- Job: the dry body of an underwater vehicle's electronics housing, open at both ends.
- Pressure: 60 bar from outside, in sea water.
- Length: 380 mm between the shoulders of the two end fittings.
- End fittings: each enters with a spigot of 118.85 mm, 28 long, whose first 8 mm from the shoulder are 120.8 mm. Two O-rings of 3.5 mm cord sit in grooves with a 113.5 mm floor, starting 12 and 19.5 mm from the shoulder.
- Retention: each spigot has four radial M3 threads, 4.5 mm from the shoulder, at 54 and 126 degrees either side of the top.
- Inside: a heat-conducting saddle is pressed onto the wall and is shaped for a 118 mm bore.
- Outside: two rubber-lined clamps, 20 mm wide, centred 42 and 336 mm from the front end. They are bored to suit, up to 140 mm.
- Heat: about 200 W passes through the wall.
- Quantity: 20 a year.

Sea pressure sets the wall and the O-rings set the ends. I take drawn 6061-T6 tube of 130 x 6 mm, which conducts the heat well and needs turning only at its ends; hard anodising protects it.

The seal seats are bored to 119 mm for 30 mm. There the stress is 2 x 6 x 65² / (65² − 59.5²) = 74 MPa, far below yield. Outside pressure can also buckle the tube: even without the support of its ends, the 6 mm wall bears 2 x 69 000 / (1 − 0.33²) x (6 / 124)³ = 17.5 MPa, 2.9 times the sea's 6 MPa. The seat leaves 2.75 mm for the 3.5 mm cord, a squeeze of 21%.

An O-ring on its groove stands 120.5 mm across and would be cut by the screw holes on its way in. So the first 8.3 mm are opened to 121 mm, past the 3.4 mm holes. A cone 2.8 mm long then leads the ring down to its seat and ends 11.1 mm in, before the first groove.

The model, in CadQuery:

```python
"""Hull tube."""

import math
import cadquery as cq

CLEAR = {2: 2.4, 2.5: 2.9, 3: 3.4, 4: 4.5, 5: 5.5}  # clearance holes
TUBE_L = 380
TUBE_D = 130
TUBE_BORE = 118
SEAT_D, SEAT_L, MOUTH_D, MOUTH_L, LEAD_IN_L = 119, 30, 121, 8.3, 2.8
HULL_SCREW_AT = 4.5
HULL_SCREW_ANGLES = (54, 126, 234, 306)


def polar(radius, angle):
    return radius * math.cos(math.radians(angle)), radius * math.sin(math.radians(angle))


def radial(radius, angle, z):
    """A place on a round piece that looks away from its axis."""
    return cq.Plane(origin=(*polar(radius, angle), z), xDir=(0, 0, 1), normal=(*polar(1, angle), 0))


def half_section(points):
    """The section of a round piece, from (diameter, z) points."""
    return cq.Workplane("XZ").polyline([(d / 2, z) for d, z in points]).close()


def sink(plane, d, depth):
    """A flat-bottomed hole, down from the given place."""
    return cq.Workplane(plane).circle(d / 2).extrude(-depth)


TUBE_MOUTH = [(MOUTH_D + 0.6, 0), (MOUTH_D, 0.3), (MOUTH_D, MOUTH_L), (SEAT_D, MOUTH_L + LEAD_IN_L), (SEAT_D, SEAT_L), (TUBE_BORE, SEAT_L + 1)]
TUBE_SCREWS = [radial(TUBE_D / 2, a, z) for z in (HULL_SCREW_AT, TUBE_L - HULL_SCREW_AT) for a in HULL_SCREW_ANGLES]

tube = half_section(
    [(TUBE_D, TUBE_L), (TUBE_D, 0), *TUBE_MOUTH, *[(d, TUBE_L - z) for d, z in TUBE_MOUTH[::-1]]]
).revolve(360, (0, 0, 0), (0, 1, 0))
for screw in TUBE_SCREWS:
    tube = tube.cut(sink(screw, CLEAR[3], 8))

result = tube
```
